This pulley drives the vertical axis of a take-out robot through an HTD 5M belt, 25 mm wide, which must run at 0.6 m/s when the shaft turns at 300 rpm. Measured from the shaft's 22 mm shoulder, the 16 mm shaft ends at 26 mm, its 5 × 5 × 25 mm round-ended key stands 2 mm proud, and the belt lies from 1 to 26 mm. A washer clamps the outer face and guides the belt's edge there, the side toward which the belt runs. Peak torque is 34 N m, the belts pull with up to 2.6 kN, and the direction reverses every cycle. The air is that of a moulding shop; 120 are made a year.

0.6 m/s at 5 turns a second is 120 mm a turn, which is 24 teeth of 5 mm pitch.

The key decides the material. At the 8 mm shaft radius, 34 N m is 4.3 kN, on about 20 × 2 mm of keyway flank: 107 MPa. I use free-cutting steel, where an aluminium hub could work loose.

The body is turned and bored from bar. It is 27 mm long, so the belt has 1 mm at each side, and the shaft ends 1 mm below the outer face, which lets the washer clamp the pulley and not the shaft. There is no flange on the body: the belt slips on from the end.

The tooth grooves run out at both faces, so a small cutter can mill half their length from each end. The keyway is broached right through and leaves more than 5 mm of steel under the grooves. Chamfers of 0.4 mm lead the shaft into the bore.

The part in CadQuery (millimetres):

```python
"""Lift pulley."""

import math
import cadquery as cq

LEAD_IN = 0.4
BELT_PITCH = 5
PITCH_LINE = 0.57
GROOVE_DEPTH = 2.2
GROOVE_W = 3.3
LIFT_TEETH = 24
KEY_W = 5
KEY_HUB = 2.3
REDUCER_SHAFT = 16
LIFT_PULLEY_L = 27


def tip_radius(teeth):
    return teeth * BELT_PITCH / math.tau - PITCH_LINE


def polar(diameter, count=4, start=45):
    """Points on a circle."""
    angles = [math.radians(start + 360 * k / count) for k in range(count)]
    return [(diameter / 2 * math.cos(a), diameter / 2 * math.sin(a)) for a in angles]


def pulley_teeth(teeth, length):
    """The toothed body of an HTD 5M pulley."""
    tip, corners = tip_radius(teeth), []
    mouth = GROOVE_W / 2 + 0.1
    u_mouth = math.sqrt(tip**2 - mouth**2)
    u_root, root = tip - GROOVE_DEPTH, GROOVE_W / 2 - 0.03
    groove = [(u_mouth, -mouth), (u_root, -root), (u_root, root), (u_mouth, mouth)]
    for c, s in polar(2, teeth, 180 / teeth):
        corners += [(u * c - v * s, u * s + v * c) for u, v in groove]

    middle = tip - GROOVE_DEPTH / 2
    return (
        cq.Workplane("XY")
        .polyline(corners)
        .close()
        .extrude(length)
        .edges("|Z")
        .filter(lambda e: math.hypot(e.Center().x, e.Center().y) < middle)
        .fillet(1.55)
        .edges("|Z")
        .filter(lambda e: math.hypot(e.Center().x, e.Center().y) > middle)
        .fillet(0.45)
    )


def keyway(bore, length):
    return cq.Workplane("XY").box(bore / 2 + KEY_HUB, KEY_W, length, centered=(False, True, False))


def shaft_bore(bore, length):
    """The bore with a lead-in at each end, to cut away."""
    r = bore / 2
    return (
        cq.Workplane("XZ")
        .polyline([
            (0, 0),
            (r + LEAD_IN, 0),
            (r, LEAD_IN),
            (r, length - LEAD_IN),
            (r + LEAD_IN, length),
            (0, length),
        ])
        .close()
        .revolve(360, (0, 0, 0), (0, 1, 0))
    )


result = (
    pulley_teeth(LIFT_TEETH, LIFT_PULLEY_L)
    .cut(shaft_bore(REDUCER_SHAFT, LIFT_PULLEY_L))
    .cut(keyway(REDUCER_SHAFT, LIFT_PULLEY_L))
)
```
